Please design the bottom deck of a six-arm drone's hub. The datum is the hub's centre, with angles from +x.

- Six hinge blocks, 45 mm wide, stand on it at 0, 60 ... 300°, from radius 151 to 178. Each has M3 threads at radii 155 and 169.5, 19.8 either side of the arm's line.
- Folded arms, 32 wide, hang through the deck's plane outside radius 170.
- Six battery trays sit at 30, 90 ... 330°, with screw bosses at radius 148, 46.8 either side. A circuit board's M3 posts stand at radius 44 on the same angles.
- The landing stand's M3 posts are at (±119, ±90) and (±18, ±112).
- Cable grommets for 16 mm holes go at radius 92, at 120° and 300°.

Each arm's thrust pulls the deck outward with 350 N. It flies, so grams count. It works outdoors in spray mist. We need 50 a year.

Everything here lies in one plane and the main load is a pull in that plane, so a flat sheet does it: 2 mm of 7075-T6, laser cut and anodised against the mist. At 50 a year no tool is needed. Four screws share an arm's 350 N, so each hole bears 88 / (3 x 2) = 15 MPa, far below what the alloy takes.

The outline has 24 sides. It reaches radius 178 under each hinge block and only 166 at the trays, with 6 mm corner radii. A notch 33 wide, cut back to radius 170, gives each folded arm 0.5 mm a side.

Under each tray I cut a window 44 wide. Four are 54 long. The two at 90° and 270° are 34 long and sit further out, because the stand's posts at (±18, ±112) need metal there. Together the windows save about 68 g. All M3 screws get 3.4 mm holes.

The model, in build123d:

```python
"""Lower plate."""

from functools import cache
from math import cos, radians, sin
from build123d import *

ARMS = 6
ARM_ANGLES = [k * 360 / ARMS for k in range(ARMS)]
BAY_ANGLES = [a + 180 / ARMS for a in ARM_ANGLES]
PLATE_T = 2
PLATE_BAY_EDGE, PLATE_BAY_W, PLATE_ARM_W, PLATE_R = 166, 96, 54, 6
LOWER_WINDOWS = [(109, 54, 44, 8), (139, 34, 44, 8), (109, 54, 44, 8)] * 2  # out, length, width, corner: under each bay, clear of the stand's posts
LEAD_WAY_R, LEAD_WAY_ARMS = 92, (2, 5)  # the cable grommets' radius, and the arms on whose lines they lie, counted from 0
GROMMET_HOLE = 16
CLEAR = {3: 3.4, 4: 4.5}
FOLD_R = 170
BLOCK_FRONT = 8
BLOCK_HOLES = [(x, y) for x in (-15, -0.5) for y in (-19.8, 19.8)]
PLATE_ARM_EDGE = FOLD_R + BLOCK_FRONT
FOLD_NOTCH = (33, 2)  # in the lower plate, back to the pin: width, corner
BAY_FOOT = (148, 46.8)
BAY_POST = (148, 39)
PDB_POST = 44
FRAME_POSTS = [(sx * x, sy * y) for x, y in ((119, 90), (18, 112)) for sx in (-1, 1) for sy in (-1, 1)]


def polar(r, angle, aside=0):
    a = radians(angle)
    return r * cos(a) - aside * sin(a), r * sin(a) + aside * cos(a)


def both(v):
    return -v, v


def plate_outline():
    points = []
    for arm, bay in zip(ARM_ANGLES, BAY_ANGLES):
        points += [polar(PLATE_ARM_EDGE, arm, side) for side in both(PLATE_ARM_W / 2)]
        points += [polar(PLATE_BAY_EDGE, bay, side) for side in both(PLATE_BAY_W / 2)]
    with BuildSketch() as outline:
        Polygon(*points, align=None)
        fillet(outline.vertices(), PLATE_R)
    return outline.sketch


BLOCK_SCREWS = [polar(FOLD_R + x, a, y) for a in ARM_ANGLES for x, y in BLOCK_HOLES]
BAY_FEET, BAY_POSTS = ([polar(out, a, side) for a in BAY_ANGLES for side in both(aside)] for out, aside in (BAY_FOOT, BAY_POST))
PDB_POSTS = [polar(PDB_POST, a) for a in BAY_ANGLES]
LEAD_WAYS = [polar(LEAD_WAY_R, ARM_ANGLES[k]) for k in LEAD_WAY_ARMS]


@cache
def make_lower_plate():
    with BuildPart() as plate:
        extrude(plate_outline(), PLATE_T)
        with BuildSketch():
            with Locations(*BLOCK_SCREWS, *BAY_FEET, *PDB_POSTS, *FRAME_POSTS):
                Circle(CLEAR[3] / 2)
            with Locations(*LEAD_WAYS):
                Circle(GROMMET_HOLE / 2)
            for angle, (out, *size) in zip(BAY_ANGLES, LOWER_WINDOWS):
                with PolarLocations(out, 1, angle):
                    RectangleRounded(*size)
            with PolarLocations(FOLD_R, ARMS):  # the folded root hangs in these
                RectangleRounded(2 * BLOCK_FRONT, *FOLD_NOTCH, align=(Align.MIN, Align.CENTER))
        extrude(amount=PLATE_T, mode=Mode.SUBTRACT)
    return plate.part


result = make_lower_plate()
```
